- Makes a robot's thumb curl at its tip whenever its knuckle bends, without a second motor.
- Datum: the knuckle's axis, thumb straight. The tip's joint is 32 mm further out.
- Two fixed 2 mm pins to connect. One is on the drive's case, 3.6 mm outward and 3.6 mm toward the thumb's back. The other is on the tip, 3.6 mm beyond its joint and 3.6 mm toward the palm's side.
- The part lies against the thumb's flank, outside the bone. The pins leave 1.3 mm under their heads.
- Motion: the knuckle bends 0 to 60°, and the part turns on both pins.
- Load: about 130 N when the drive stalls with the thumb straight, as pull when gripping and as push when opening.
- 40 a year.

The pins lie 32 mm apart along the thumb and 7.2 mm across it, so the holes are √(32² + 7.2²) = 32.8 mm apart. Because the link crosses from back to palm side, bending the knuckle pulls the tip round with it.

The heads leave room for 1 mm sheet with 0.3 mm of play. A flat strap with two holes is a laser job, tumbled afterwards to take off the burr. Stainless 304 needs no coating that the pins would rub away.

The strap is 4.8 mm wide with round ends, and its 2.1 mm holes turn freely. Beside a hole, 130 N give 130 / (2.7 × 1) = 48 N/mm², well below the steel's yield. Pushed, a strap this short buckles only at about 700 N, so it needs no rib.

The model, in build123d:

```python
"""Thumb link, laid flat: the origin is on the hole for the case's pin and not on the knuckle's axis, x runs to the hole for the tip's pin, and z through the sheet."""

import math
from build123d import *

FAR = 400  # past any piece
PHALANGES = {"Finger": (40, 44, 8), "Thumb": (32, 38, 11)}  # the lengths of both, and half the first one's depth
LINK_ARM, LINK_THICK, FINGER_PIN = 3.6, 1, 2
SKETCH_PLANES = {"x": (Plane.YZ, 1), "y": (Plane.XZ, -1), "z": (Plane.XY, 1)}
CUT = Mode.SUBTRACT


def belt(*wheels):
    """The outline that a belt makes round wheels (u, v, radius), listed anticlockwise. A negative radius is an inside corner, none a sharp one."""
    wheels = [(Vector(w[0], w[1]), w[2] if len(w) > 2 else 0) for w in wheels]
    runs = []
    for (a, ra), (b, rb) in zip(wheels, wheels[1:] + wheels[:1]):
        angle = math.atan2((b - a).Y, (b - a).X) - math.acos((ra - rb) / (b - a).length)
        out = Vector(math.cos(angle), math.sin(angle))
        runs.append((a + out * ra, b + out * rb))
    edges = []
    for (start, end), (after, _), (_, radius) in zip(runs, runs[1:] + runs[:1], wheels[1:] + wheels[:1]):
        edges.append(Edge.make_line(start, end))
        if radius and (after - end).length > 1e-6:
            edges.append(Edge.make_tangent_arc(end, end - start, after))
    return Face(Wire(edges))


def prism(sketch, axis, start=-FAR, end=FAR):
    """The sketch drawn out along an axis. Its (u, v) are (y, z) along x, (x, z) along y and (x, y) along z."""
    plane, way = SKETCH_PLANES[axis]
    return Solid.extrude(plane.offset(way * start).location * sketch, plane.z_dir * way * (end - start))


def pad(sketch, axis, start=-FAR, end=FAR, mode=Mode.ADD):
    add(prism(sketch, axis, start, end), mode=mode)


def rod(diameter, start, end, at=Location()):
    return Solid.make_cylinder(diameter / 2, abs(end - start), Plane(at * Pos(0, 0, min(start, end))))


def drill(places, diameter, start, end):
    add([rod(diameter, start, end, at) for at in places], mode=CUT)


def link_length(digit):
    return math.hypot(PHALANGES[digit][0], 2 * LINK_ARM)


digit = "Thumb"

with BuildPart() as link:
    pad(belt((0, 0, 2.4), (link_length(digit), 0, 2.4)), "z", 0, LINK_THICK)
    drill([Location(), Pos(link_length(digit), 0, 0)], FINGER_PIN + 0.1, 0, LINK_THICK)

result = link.part
```
